- A small vessel that keeps an isolated locust ear alive in saline while its nerve is recorded.
- Datum: the top of the disc it stands on, and the vessel's middle.
- Disc: a pocket, 16.5 mm square and 1.75 deep; the vessel must lift out by hand.
- Ear: a scrap of about 5 × 5.5 mm, held from below at 6.5 mm height, level with the saline.
- Glass capillary: 1.5 mm in diameter, lying level at 4 mm height, its fragile tip 4 mm from the middle. It slides in from one side.
- A sealing gland, bore 4.6 mm and 3 deep, outside 7.5, is cemented on at that side; its face is 14 mm from the middle.
- At least 0.5 ml of saline above the glass's axis.
- The robot accelerates at 1 m/s². The user must see the nerve.
- 2 a year.

Fine pillars and a watertight wall point to resin printing; a filament print could seep between its layers. The nerve is seen from above, through the open top.

The well is 20 mm square outside with 1.8 mm walls. Its inside of 16.4 mm holds 0.65 ml between the glass's axis and the pillar tops. The rim stands 5 mm above the liquid, while at 1 m/s² the surface rises by only 0.8 mm at the wall.

Four pillars, 1.6 mm square at 4 mm pitch, carry the ear at 6.5 mm. They end 2.8 mm from the middle, so the glass tip stays 1.2 mm clear of them.

A neck of 4.4 mm reaches 3 mm into the gland, with 0.1 mm all round for cement, and a rib supports it from below. Its 2 mm bore is short and open at both ends, so uncured resin washes out and the tip passes without touching. A 16 mm square foot, 1.5 deep, drops loosely into the pocket.

The model, in CadQuery:

```python
"""Ear chip. The saline well with four pillars for the ear, and a neck for the electrode's gland."""

import cadquery as cq

LEAD_IN = 0.4
WELL, WELL_H, WELL_WALL, WELL_FLOOR = 20, 11.5, 1.8, 1.5
CHIP_FOOT, CHIP_FOOT_H = 16, 1.5  # drops into a pocket of the disc
PILLAR, PILLAR_PITCH, PILLAR_TOP = 1.6, 4, 6.5  # filled to the pillars' tops, 0.65 ml of saline stands over the glass tip
NECK_D = 4.4
NECK_L = 7
GLAND_AT = WELL / 2 + 4
STEM_Z, STEM_BORE = 4, 2  # 0.5 over the glass, short and open at both ends, so that it prints clean and the pulled tip passes freely

well = cq.Workplane("XY").rect(WELL, WELL).extrude(WELL_H).edges("|Z").fillet(0.5)
foot = (
    cq.Workplane("XY")
    .rect(CHIP_FOOT, CHIP_FOOT)
    .extrude(-CHIP_FOOT_H)
    .edges("|Z")
    .fillet(1)
    .faces("<Z")
    .edges()
    .chamfer(LEAD_IN)
)
cavity = (
    cq.Workplane("XY", origin=(0, 0, WELL_FLOOR))
    .rect(WELL - 2 * WELL_WALL, WELL - 2 * WELL_WALL)
    .extrude(WELL_H)
    .edges("|Z")
    .fillet(1)
)
pillars = (
    cq.Workplane("XY", origin=(0, 0, WELL_FLOOR))
    .rarray(PILLAR_PITCH, PILLAR_PITCH, 2, 2)
    .rect(PILLAR, PILLAR)
    .extrude(PILLAR_TOP - WELL_FLOOR)
    .edges("|Z")
    .fillet(0.3)
)
# a rib under the neck
rib = cq.Workplane("XY", origin=(0, WELL / 2, 0)).box(
    2.4, GLAND_AT - WELL / 2, STEM_Z, centered=(True, False, False)
)
neck = cq.Workplane("ZX", origin=(0, WELL / 2, STEM_Z)).circle(NECK_D / 2).extrude(NECK_L)
bore = (
    cq.Workplane("ZX", origin=(0, WELL / 2 - WELL_WALL, STEM_Z))
    .circle(STEM_BORE / 2)
    .extrude(WELL_WALL + NECK_L)
)

result = well.union(foot).cut(cavity).union(pillars).union(rib).union(neck).cut(bore)
```
